Three spur gears in a row run in grease on the left side of a robot's wrist. This part shuts them in. Positions are in mm, ahead of the bend axis and up or down from the centreline; depths are from the housing's machined face.
- The gears are 45 across, centred at 0, 42 and 84 ahead. They reach 19 out, and a screw head on the middle one 21. Under the first and the last, the heads of four cartridge screws stand 2 out, and reach 27 from the gear's centre.
- The housing's face runs from 46 behind to 121 ahead, and up to 50 up and down.
- It has six M5 threads: 108 ahead, 35 up and down; 37 ahead, 41 up and down; 32 behind, 34 up and down.
- Grease stays in and splashes stay out, with liquid sealant on the face.
- Old grease leaves by a 6 mm hole in the housing's face, 54 ahead and 33 down, which must stay open to the gears.
- The wrist dips into crates and gets knocked.
- Fitters must be able to part it from its sealant without a chisel.
- 1,200 a year.

Sealant, knocks and a place at the end of the arm call for a stiff, light lid: A356, sand-cast, with only the joint face and the holes machined.

The room for the gears is a slot with round ends, 136 long, 52 wide and 23 deep. That clears the teeth by about 2.6 mm at the sides, after draft, and the middle screw's head by 2 mm. The slot's mouth is wider, about 143 by 60 for the first 8 mm, and clears the cartridge screws by over 2 mm. Between the screw bosses the room is hollowed 14 deep, to about 6.5 mm from the edge, which saves weight and leaves the grease outlet open. So only the outer 5 mm of the 10 mm teeth have close walls to keep the grease at them. Nearer the housing it can settle in the hollows, and the fill has to allow for them.

The crown over the slot ends 31 out, so 8 mm of metal takes the knocks, and its sides slope to slide off a crate. Nothing stands on the crown: a pad across it, only 1.5 mm high and reaching 27 up and down, would have steep ends over 4 mm out of the slopes, where a crate's rim can catch.

The six screws are sunk into the slopes, with 13 mm of metal under their heads. These bosses are the thickest spots. The sprue goes on one and a riser on each of the others, so they freeze sound.

Two M4 threads run through to the joint face. Screws turned into them lift the cover off its sealant evenly.

The model, in FreeCAD:

```python
"""Wrist cover. Ahead is -X, up is +Z and out is -Y; the bend axis is the Y axis, and the joint face lies at Y = -72."""

import math
import FreeCAD as App
import Part
from FreeCAD import Vector


def both_sides(corners):
    """An outline from its half, mirrored in the second coordinate."""
    return corners + [(c[0], -c[1], *c[2:]) for c in corners[::-1] if c[1]]


STOCK = 3  # on cast faces that are machined
DRAFT = 1.5
CLEAR = {3: 3.4, 4: 4.5, 5: 5.5, 6: 6.6, 8: 9, 10: 11, 12: 13.5, 16: 17.5, 20: 22}
WRIST_NEAR = -72
WRIST_SIDE = [(-121, 44, 10), (-90, 50, 150), (0, 50, 150), (46, 43, 16)]
WRIST_COVER_SCREWS = [(x, side * z) for x, z in ((-108, 35), (-37, 41), (32, 34)) for side in (-1, 1)]
WRIST_COVER_SEAT, WRIST_CROWN = -85, -103
JACK_HOLES = [(-101, 39), (25, -38)]  # lift the cover off its sealant


def outline(level, corners, inset=0):
    """A closed wire at a level of Y; the third number rounds that corner, and an inset keeps the centres of the rounds."""
    points = [Vector(x, level, z) for x, z, radius in corners]
    arcs = []
    for i, (x, z, radius) in enumerate(corners):
        corner = points[i]
        back = (points[i - 1] - corner).normalize()
        ahead = (points[(i + 1) % len(points)] - corner).normalize()
        inward = (back + ahead).normalize()
        half = inward.getAngle(ahead)
        centre = corner + inward * (radius / math.sin(half))
        reach = radius / math.tan(half)
        scale = (radius - inset) / radius
        start = centre + (corner + back * reach - centre) * scale
        middle = centre - inward * (radius - inset)
        end = centre + (corner + ahead * reach - centre) * scale
        arcs.append((start, middle, end))
    edges = []
    for arc, following in zip(arcs, arcs[1:] + arcs[:1]):
        edges.append(Part.Arc(*arc).toShape())
        edges.append(Part.LineSegment(arc[2], following[0]).toShape())
    return Part.Wire(edges)


def oblong(a0, a1, b0, b1, radius):
    return [(a0, b1, radius), (a1, b1, radius), (a1, b0, radius), (a0, b0, radius)]


def boss(at, across, toward):
    """Round about a screw, and drawn out into the walls that lie that way."""
    (a0, a1), (b0, b1) = (sorted((c, c + way)) for c, way in zip(at, toward))
    r = across / 2
    return oblong(a0 - r, a1 + r, b0 - r, b1 + r, r - 0.5)


def pad(start, end, corners, draft):
    """A drafted block from one level to another; it narrows toward the end if the draft is positive."""
    inset = abs(end - start) * math.tan(math.radians(draft))
    return Part.makeLoft([outline(start, corners), outline(end, corners, inset)], True, True)


def drilled(top, floor, across, spots):
    return [Part.makeCylinder(across / 2, abs(top - floor), Vector(x, min(top, floor), z), Vector(0, 1, 0)) for x, z in spots]


def inset_side(by):
    return both_sides([(x - math.copysign(by, x + 40), z - by, r) for x, z, r in WRIST_SIDE])


def cover_boss(x, z, across):
    return boss((x, z), across, (0.2 * (x + 37), math.copysign(10, z)))


def wrist_cover_body():
    side = both_sides(WRIST_SIDE)
    crown = both_sides([(-103, 17, 5), (-84, 19, 80), (-4, 19, 80), (22, 16, 6)])
    body = Part.makeLoft([outline(WRIST_NEAR + STOCK, side), outline(-91, inset_side(0.6)), outline(WRIST_CROWN, crown)], True, True)
    for x, z in WRIST_COVER_SCREWS:
        body = body.cut(pad(WRIST_COVER_SEAT - 2, WRIST_CROWN, cover_boss(x, z, 20), -2 * DRAFT))
    return body


def wrist_cover_room():
    room = pad(WRIST_NEAR + STOCK + 1, -86, inset_side(6.5), 2 * DRAFT)
    for x, z in WRIST_COVER_SCREWS:
        room = room.cut(pad(-88, WRIST_NEAR + STOCK + 2, cover_boss(x, z, 28), 2 * DRAFT))
    room = room.fuse(pad(WRIST_NEAR + STOCK + 1, -80, oblong(-113, 30, -30, 30, 29), 2 * DRAFT))
    well = pad(-75, -95, oblong(-110, 26, -26, 26, 25), 2 * DRAFT)
    well = well.makeFillet(3, [e for e in well.Edges if abs(e.CenterOfMass.y + 95) < 1e-3])
    return room.fuse(well).removeSplitter()


body = wrist_cover_body()
room = wrist_cover_room()
cuts = [
    Part.makeBox(174, STOCK + 1, 106, Vector(-38 - 174 / 2, WRIST_NEAR, -106 / 2)),
    *drilled(WRIST_CROWN, WRIST_COVER_SEAT, 10, WRIST_COVER_SCREWS),
    *drilled(WRIST_NEAR, WRIST_NEAR - 18, 4, JACK_HOLES),
    *drilled(WRIST_NEAR, WRIST_COVER_SEAT - 1, CLEAR[5], WRIST_COVER_SCREWS),
]

piece = body.cut(room)
for tool in cuts:
    piece = piece.cut(tool)

result = piece.removeSplitter()
Part.show(result)
```
